Two of these members carry the sliding top of an extending table. Each lies on a board upright 280 mm long and 25 mm thick, and reaches out to 4 mm steel end plates whose outer faces are 275 mm from its middle. Steel runners rest on its top near both ends. A person leaning on a corner of the table presses one end down with 900 N, about 270 mm out. M8 bolts come up through the upright at ±120 mm, where recesses in its top, 17 mm wide and 1.5 mm deep, leave room for nut heads, and the upright has screw pilots at ±20 mm. A pivot lug for the table's folding leaf is fixed to one side with M6 bolts, 73 and 93 mm from the middle. The leaf's pins pass 42 mm from the member's centreline. Every millimetre of height deepens the frame. 3,000 a year, indoors.

Low height and a 130 mm overhang beyond the upright decide the material. The moment is 900 × 0.13 = 117 N m; a solid MDF bar 40 × 20 mm would see 44 MPa and break. A 40 × 20 × 2 mm mild steel tube laid flat sees about 110 MPa where a nut hole weakens it, half of yield.

It is sawn to 542 mm, so that the end plates can be welded on within the 275 mm.

The holes are drilled in a jig. In the lower wall, 11 mm holes at ±120 mm take M8 rivet nuts, and 4.5 mm holes at ±20 mm take wood screws into the upright. Above those, 10 mm holes let the screws and driver through the top wall. Two 6.6 mm cross holes at mid-height take the lug's bolts. Powder coating follows welding.

The part in CadQuery (millimetres):

```python
"""Cross tube."""

import cadquery as cq

BOARD_T = 25
RISER_BOLT_Y = 120
FRAME_W = 600
WELL_Y = FRAME_W / 2 - BOARD_T  # outer face of an end plate
TUBE_W = 40
TUBE_H = 20
TUBE_WALL = 2
TUBE_R = 4
STEEL_T = 4
TUBE_L = 2 * (WELL_Y - STEEL_T)
RISER_SCREW_Y, ACCESS_D = 20, 10
NUT_HOLE = 11
SCREW_HOLE = 4.5
BAR_Y = -83
LUG_BOLTS = (-10, 10)
LUG_HOLE = 6.6

bore = (
    cq.Workplane("XY", origin=(0, 0, TUBE_H / 2))
    .box(TUBE_W - 2 * TUBE_WALL, TUBE_L, TUBE_H - 2 * TUBE_WALL)
    .edges("|Y")
    .fillet(TUBE_R - TUBE_WALL)
)
tube = (
    cq.Workplane("XY", origin=(0, 0, TUBE_H / 2))
    .box(TUBE_W, TUBE_L, TUBE_H)
    .edges("|Y")
    .fillet(TUBE_R)
    .cut(bore)
)
for y, z, d in (RISER_BOLT_Y, TUBE_WALL, NUT_HOLE), (RISER_SCREW_Y, TUBE_WALL, SCREW_HOLE), (RISER_SCREW_Y, TUBE_H, ACCESS_D):
    tube = (
        tube.copyWorkplane(cq.Workplane("XY", origin=(0, 0, z)))
        .pushPoints([(0, y), (0, -y)])
        .hole(d, TUBE_WALL)
    )
tube = (
    tube.copyWorkplane(cq.Workplane("YZ", origin=(TUBE_W / 2, BAR_Y, TUBE_H / 2)))
    .pushPoints([(y, 0) for y in LUG_BOLTS])
    .hole(LUG_HOLE)
)

result = tube
```
